A motor's power socket has a metal barrel that must be earthed through the socket's earth pin, by a contact that makes itself when the barrel is screwed on over the finished insert from the front. The pin's axis lies 5.1 mm from that of the barrel, whose bore is 18 mm; this part goes round the pin's 2 mm crimp barrel against the back of its collar, where there is 0.45 mm of room lengthwise, and reaches the bore through a slot 3.8 mm wide that runs 7.5 mm rearward from the collar. It works at about 100 °C, should press with at least 2 N, and is needed 10,000 times a year.

The room behind the collar limits the strip to 0.3 mm. I stamp it from spring-hard phosphor bronze, which conducts, springs and solders, bend it across the grain and tin it.

An eye with a 2.1 mm hole slips over the crimp barrel and is soldered there. From it a leaf 3.2 mm wide turns 77 degrees and runs rearward through the slot, rising slowly toward the bore. The barrel arrives from the front, meets the low end first and presses the leaf down as it slides. The last 1.2 mm is bent inward by 40 degrees so that the tip can't dig in.

Free, the leaf's edges stand 0.37 mm into the barrel. With a rigid foot its stiffness is 3 × 110,000 × 0.0072 / 6.1³ = 10.5 N/mm, so the force is at most 3.9 N, at about 490 MPa, which is why the strip must be spring-hard. The foot yields a little too, so I expect 2 to 3.5 N.

CAD program (CadQuery, mm):

```python
"""Earth spring. Its eye is soldered to the earth contact; its leaf is drawn 0.37 into the barrel, on which it presses with 2 to 3.5 N."""

import math
import cadquery as cq

POWER_PIN = (2, 3.2, 2)
LEAF_T, LEAF_W, LEAF_R, LEAF_FOOT, LEAF_L, LEAF_TIP, LEAF_BENDS = 0.3, 3.2, 0.6, 2.65, 6.1, 1.2, (77, 40)  # earth spring


def polar(radius, degrees):
    return cq.Vector(radius * math.cos(math.radians(degrees)), radius * math.sin(math.radians(degrees)))


def miter(heading, bend):
    """From the leaf's middle line to its outer corner, where it turns down by bend."""
    return polar(LEAF_T / 2 / math.cos(math.radians(bend / 2)), 90 + heading - bend / 2)


def edge_at(point):
    return cq.selectors.NearestToPointSelector((point.x, 0, point.y))


LEAF_HOLE = POWER_PIN[2] + 0.1

knee = cq.Vector(LEAF_FOOT, LEAF_T / 2)
crest = knee + polar(LEAF_L, -LEAF_BENDS[0])
tip = crest + polar(LEAF_TIP, -sum(LEAF_BENDS))

knee_miter = miter(0, LEAF_BENDS[0])
crest_miter = miter(-LEAF_BENDS[0], LEAF_BENDS[1])
tip_side = miter(-sum(LEAF_BENDS), 0)
outer = [knee + knee_miter, crest + crest_miter, tip + tip_side]
inner = [knee - knee_miter, crest - crest_miter, tip - tip_side]

leaf = (
    cq.Workplane("XZ")
    .polyline([cq.Vector(0, LEAF_T), *outer, *reversed(inner), cq.Vector(0, 0)])
    .close()
    .extrude(LEAF_W / 2, both=True)
    .edges(edge_at(outer[0]) + edge_at(outer[1]))
    .fillet(LEAF_R + LEAF_T)
    .edges(edge_at(inner[0]) + edge_at(inner[1]))
    .fillet(LEAF_R)
)

spring = (
    cq.Workplane("XY")
    .circle(LEAF_W / 2)
    .extrude(LEAF_T)
    .union(leaf)
    .faces(">Z")
    .workplane(origin=(0, 0, 0))
    .hole(LEAF_HOLE)
)

result = spring
```
